A small DC motor, 24.4 mm across, lies flat in a cradle on a plastic deck inside a window-cleaning robot, and something must keep it from turning or sliding along its axis. Its front face has a 6.4 mm pilot and two M3 threads 17 mm apart; its axis is 12.5 mm above the deck, where a slot 1.2 mm wide at its foot lies just in front of that face, closed on the far side by two lugs, 5 mm high, which stand from 5 to 11 mm either side of the axis, and the lid above has a round inside of 12.35 mm radius about the motor's axis. The motor's reaction is about 16 mN m at peak, its worm's thrust is taken elsewhere, and the robots need 200,000 of these a year.

The slot is 1.2 mm wide and the load is tiny, so a flat plate 1 mm thick is enough. I stamp it from galvanised sheet, which needs no later coating in damp air. All three holes are pierced together, so they stay true to each other.

The top is a half round of 12 mm radius, which fits under the lid with 0.35 mm to spare. Below the axis it runs straight down, 24 mm wide, to a flat foot 12.5 mm away that stands on the deck. That wide foot stops the motor from turning: one end of it presses on the deck, 11 mm from the axis, with 16 / 11 = 1.5 N.

The centre hole is 6.5 mm for the pilot, and the screw holes are 3.2 mm. I put the screws above and below the shaft, so the lower head passes through the gap between the two lugs. The foot's corners are rounded by 1 mm.

The model, in CadQuery:

```python
"""Motor plate. About the motor's axis; its foot is toward -Y."""

import cadquery as cq

M3_CLEAR = 3.2
DECK_TOP = 27
WORM_Z = 39.5
MOTOR_PILOT = (6.4, 1.7)
MOTOR_SCREWS = 8.5
PLATE_T, PLATE_R = 1, 12

plate = (
    cq.Workplane("XY")
    .moveTo(PLATE_R, 0)
    .threePointArc((0, PLATE_R), (-PLATE_R, 0))
    .lineTo(-PLATE_R, DECK_TOP - WORM_Z)
    .lineTo(PLATE_R, DECK_TOP - WORM_Z)
    .close()
    .extrude(PLATE_T)
    .edges("|Z")
    .edges("<Y")
    .fillet(1)
    .faces(">Z")
    .workplane(origin=(0, 0, 0))
    .hole(MOTOR_PILOT[0] + 0.1)
    .pushPoints([(0, -MOTOR_SCREWS), (0, MOTOR_SCREWS)])
    .hole(M3_CLEAR)
)

result = plate
```
